When somebody overloads the balance, the long end of its weighing lever flies up. Fragile flexures carry that lever, so it must be stopped after a rise of 0.5 mm.

The lever comes out through a notch in a flat, vertical column face. On that face, two M2.5 threads lie 24 mm apart; their line is height 0, and the lever passes midway between them. It is 5 mm wide there, with its underside at 5 and its top at 12. It must never touch sideways. The column ends at height 20.5.

The same two screws hold an optical sensor with a flat flange, 31 x 6 x 2 mm, which has to sit parallel to the column on top of this part. The lever presses with up to 1 N. It is dry inside the cell, at 10 to 35 °C.

The part lies between column and sensor, so it should be flat, thin and even: 1.21 mm stainless sheet, cut by laser and tumbled to take off the burr.

It is a bridge over the lever. Two legs stand on the screw line, and a slot 9 mm wide leaves 2 mm on each side of the lever. The slot's upper edge is at 12.5, which gives the 0.5 mm of rise. Above it 5 mm of metal remains, far more than 1 N needs. Outside, the plate is 32 mm wide, so both ends of the sensor's flange rest on the legs, and it ends at 17.5, below the column's top.

The holes are 3 mm for M2.5 screws. That play could shift the stop by 0.25 mm, so it is set with a 0.5 mm gauge under the edge before the screws are tightened.

CAD program (OpenSCAD, mm):

```openscad
// Stop plate. A bridge over the lever, drawn flat: y is the height, and the screw line (height 0 in the brief) lies at y = 46.5.
// The notch in the column is the lower stop.

$fn = 96;
eps = 0.01;

LEAF_PITCH = 11;
LEAF_GAP = 4;
CLAMP = (LEAF_PITCH - LEAF_GAP) / 2;
UPPER_Z = 67;
PIVOT_Z = 49.5;
LEVER_Z = PIVOT_Z + LEAF_GAP / 2;
LEVER_H = 2 * CLAMP;
STOP_T = 1.21;
STOP_GAP = 0.5;
SENSOR_SCREWS = [-12, 12];
SENSOR_Z = 46.5;

low = SENSOR_Z - 5;
stop = LEVER_Z + LEVER_H + STOP_GAP;

function xy(p) = [p[0], p[1]];
function unit(v) = v / norm(v);

// The arc that rounds the square corner p = [x, y, radius] between its neighbours a and b.
function corner(a, p, b) =
    let (u = unit(xy(a) - xy(p)), v = unit(xy(b) - xy(p)), r = p[2], n = $fn / 4)
    [for (i = [0:n]) xy(p) + r * (u * (1 - sin(90 * i / n)) + v * (1 - cos(90 * i / n)))];

// A face from square corners [x, y, radius].
module rounded(points) {
    n = len(points);
    polygon([for (i = [0:n - 1])
        each corner(points[(i + n - 1) % n], points[i], points[(i + 1) % n])]);
}

// The corners of an outline that is symmetric about x = 0, from its right half.
function both_sides(half) =
    concat(half, [for (i = [len(half) - 1:-1:0]) [-half[i][0], half[i][1], half[i][2]]]);

module plate() {
    difference() {
        linear_extrude(STOP_T)
            rounded(both_sides([[4.5, stop, 0.6], [4.5, low, 1], [16, low, 2], [16, UPPER_Z - 3, 2]]));
        for (x = SENSOR_SCREWS)
            translate([x, SENSOR_Z, -eps])
                cylinder(r = 1.5, h = STOP_T + 2 * eps);
    }
}

plate();
```
